One long side wall of a transfer robot needs an outer cover that a single person can take off to reach the wiring. It is in full view, gets wiped daily, and carries a key switch.

Datum: middle of the seam under the cover, z up. The wall is 1,250 mm long and its top is at z 448. A lower cover ends at z −2; leave a visible gap of 3 to 5 mm.

The wall offers these threads (x, z):
- M5: (±603, 404), (0, 437)
- M4: (±603, 89), (±376, 437), (−240, 11), (215, 11)

Upright posts back the cover near x −603, −240, 215, 480 and 603. The key switch sits at (−136, 287): a 22 mm barrel to IEC 60947-5-1 with a lug against turning, held by a nut behind. The wall behind is open there. 200 a year.

With posts behind it and threads all round, the cover needs no shape of its own. It is a flat sheet of 1.5 mm DC01, laser-cut and powder-coated. Flat, it takes no bending, and at about 6.5 kg one person lifts it off.

It spans the wall's full 1,250 mm and runs from z 2 to 448, which leaves a 4 mm seam over the lower cover. The corners are rounded to R1.5. Since hands meet its edges, they are broken by 0.3 mm before coating.

Nine clearance holes, 5.5 mm for M5 and 4.5 mm for M4, match the wall's threads and leave a little play to set the seam even.

The key switch gets a 22.3 mm hole with a notch 3.2 mm wide, reaching 12.95 mm from the centre. The notch holds the lug, so turning the key can't turn the switch.

The model, in FreeCAD:

```python
"""Far outer skin, drawn lying flat: the brief's z runs along y, and the outside faces -z. The 0.3 mm edge break is left out."""

import math

import FreeCAD as App
import Part
from FreeCAD import Vector

LENGTH = 1250
HEIGHT = 910
SKIN = 1.5  # thickness of the sheet
SEAM_Z, SEAM = 462, 4
EDGE_SCREW_X, HIGH_SCREW_Z, LOW_SCREW_Z = 603, 866, 551
LIP_SCREW_X, LIP_SCREW_Z = 376, 899
FOOT_SCREW_X, FOOT_SCREW_Z = (-240, 215), 473
WALL_BUTTON_Z = 749
STOP_HOLE = 22.3
KEY_SWITCH_X, KEY_NOTCH = -136, (3.2, 12.95)  # brake key in the far wall, and the IEC 60947-5-1 notch of its hole
END_X = LENGTH / 2
CLEAR = {3: 3.4, 4: 4.5, 5: 5.5, 6: 6.6, 8: 9, 10: 11, 12: 12.5}
NEAR, FAR = -1, 1
SIDES = {NEAR: "near", FAR: "far"}


def both(*values):
    return [s * v for v in values for s in SIDES]


def holes(d, points):
    return [Part.makeCylinder(d / 2, 2 * SKIN, Vector(x, y, -SKIN)) for x, y in points]


def panel(x0, y0, x1, y1, corner):
    sheet = Part.makeBox(x1 - x0, y1 - y0, SKIN, Vector(x0, y0, -SKIN / 2))
    return sheet.makeFillet(corner, [e for e in sheet.Edges if e.BoundBox.ZLength > SKIN / 2])


BRIGHT_SKIN_SCREWS = [(x, HIGH_SCREW_Z) for x in both(EDGE_SCREW_X)] + [(0, LIP_SCREW_Z)]
DARK_SKIN_SCREWS = [(x, LOW_SCREW_Z) for x in both(EDGE_SCREW_X)] + [(x, LIP_SCREW_Z) for x in both(LIP_SCREW_X)] + [(x, FOOT_SCREW_Z) for x in FOOT_SCREW_X]


def outer_skin():
    skin = panel(-END_X, SEAM_Z + SEAM / 2, END_X, HEIGHT, 1.5)
    skin = skin.cut(holes(CLEAR[5], BRIGHT_SKIN_SCREWS) + holes(CLEAR[4], DARK_SKIN_SCREWS))
    return skin.translated(Vector(0, -SEAM_Z, 0))  # heights count from the floor


def key_hole():
    r = STOP_HOLE / 2
    x, top = KEY_NOTCH[0] / 2, KEY_NOTCH[1]
    y = math.sqrt(r**2 - x**2)  # where the notch leaves the circle
    left, right = Vector(-x, y, 0), Vector(x, y, 0)
    top_left, top_right = Vector(-x, top, 0), Vector(x, top, 0)
    outline = Part.Wire([
        Part.Arc(left, Vector(0, -r, 0), right).toShape(),
        Part.LineSegment(right, top_right).toShape(),
        Part.LineSegment(top_right, top_left).toShape(),
        Part.LineSegment(top_left, left).toShape(),
    ])
    outline.translate(Vector(KEY_SWITCH_X, WALL_BUTTON_Z - SEAM_Z, -SKIN))
    return Part.Face(outline).extrude(Vector(0, 0, 2 * SKIN))


result = outer_skin().cut(key_hole())
Part.show(result)
```
